- Takes cooling water from a hose into the copper tube wound round a steel vacuum body.
- Stands radially on the body, which is 550 mm across.
- Tube: 12.7 mm outside, entering from one side, parallel to the surface, its centre 9.5 mm above the foot. It stops 6.5 mm from the socket's axis.
- Hose: G 1/4 male, sealed by a flat washer.
- Neighbouring tubes stand 12.8 mm off the body. A spanner needs at least 25 mm above them.
- Water up to 6 bar and 6 L/min.
- Open passage of at least 7 mm.
- 60 a year.

One turned brass piece can be foot, elbow and hose port together. C360 cuts cleanly, takes silver braze and touches only water.

The foot is 24 mm across. On the curved body its edge stands off by 12² / 550 = 0.26 mm, which the filler has to bridge. The foot keeps this width for 25 mm, past the tube's 12.8 mm cross hole, and then steps down to 20 mm.

At 44 mm tall, the socket puts the washer's face 31 mm above the neighbouring tubes. The G 1/4 thread is 13 mm deep, with 3.4 mm of brass round it.

An 11.8 mm bore, the thread's tapping size, runs 38 mm down and meets the cross hole. The drill's point stops about 2.5 mm above the foot, so the bottom stays closed.

The model, in CadQuery:

```python
"""Inlet socket."""

import cadquery as cq

TUBE_SEAT = 12.8
SOCKET_L = 44
SOCKET_CROSS = 9.5
SOCKET_DEEP = 38
SOCKET_SIDE = 9
SOCKET = [(12, 0), (12, 25), (11, 26), (10, 26), (10, SOCKET_L - 0.3), (9.7, SOCKET_L)]
G_1_4 = (13.16, 1.337, 13)
SOCKET_BORE = 11.8


def turned(plane, points):
    """Revolves rows of (radius, height) about the plane's y axis."""
    return plane.polyline(points).close().revolve(360, (0, 0), (0, 1))


def drilled(plane, d, depth):
    """What a twist drill takes out, downward from the plane's origin."""
    return turned(plane, [(0, -depth - 0.3 * d), (d / 2, -depth), (d / 2, 0), (0, 0)])


bore = drilled(cq.Workplane("XZ", origin=(0, 0, SOCKET_L)), SOCKET_BORE, SOCKET_DEEP)
side = drilled(cq.Workplane("YX", origin=(SOCKET[0][0], 0, SOCKET_CROSS)), TUBE_SEAT, SOCKET_SIDE)

result = (
    turned(cq.Workplane("XZ"), [(0, 0), *SOCKET, (0, SOCKET_L)])
    .faces(">Z")
    .workplane(origin=(0, 0, SOCKET_L))
    .hole(G_1_4[0], G_1_4[2])  # G 1/4
    .cut(bore)
    .cut(side)
)
```
